Please design the pivot pin for a balance bar under the deck of a small rover. The pin lies level in two nylon cheeks, each 3.5 mm thick and 6.6 mm apart inside, with bores reamed in line to 3 mm. Their outer faces are thus 13.6 mm apart. Between them sits an aluminium bar 6 mm thick with a 3 mm reamed hole, rocking ±6°.

At worst the cheeks press down with 53 N in all and the bar holds against it. The pin has to go in from one side by hand and come out again for service, with no access for a press. It works indoors in dry dust, without grease. Quantity: one a year.

A slip fit is needed, so the shank is 2.95 in the 3 mm bores. Stainless 303 turns cleanly and will not rust without grease.

Bending is small. Half the load acts between the cheek's middle and the bar's bearing, 26.5 N × 3.55 mm = 94 N mm, on a section modulus of 2.5 mm³. That gives 37 MPa.

A head 5 across and 1.2 thick stops it on one side. On the other, an E-clip sits in a groove 2.3 in diameter and 0.7 wide, so it comes out with pliers. The groove starts 14.0 from the head, which leaves 0.4 over the cheeks so the clip never squeezes the nylon. Beyond the groove 1.2 of full shank backs the clip, and a 0.3 chamfer leads the pin in.

CAD program (CadQuery, mm):

```python
"""Differential pin."""

import cadquery as cq

LEAD_IN = 0.3
CLIP_PLAY = 0.1
PIN_D, PIN_PLAY, PIN_HEAD = 3, 0.05, (5, 1.2)
PIN_CLIP = (2.3, 6, 0.6)  # DIN 6799
CLEVIS_GAP = 6.6
CLEVIS_CHEEK = 3.5
CLEVIS_HALF = CLEVIS_GAP / 2 + CLEVIS_CHEEK
PIN_GRIP = 2 * CLEVIS_HALF + 0.4
PIN_GROOVE = PIN_CLIP[2] + CLIP_PLAY
PIN_L = PIN_GRIP + PIN_GROOVE + 1.5

groove = (
    cq.Workplane("XY", origin=(0, 0, PIN_GRIP))
    .circle(PIN_D / 2)
    .circle(PIN_CLIP[0] / 2)
    .extrude(PIN_GROOVE)
)

result = (
    cq.Workplane("XY")
    .circle((PIN_D - PIN_PLAY) / 2)
    .extrude(PIN_L)
    .faces(">Z")
    .chamfer(LEAD_IN)
    .union(cq.Workplane("XY").circle(PIN_HEAD[0] / 2).extrude(-PIN_HEAD[1]))
    .cut(groove)
)
```
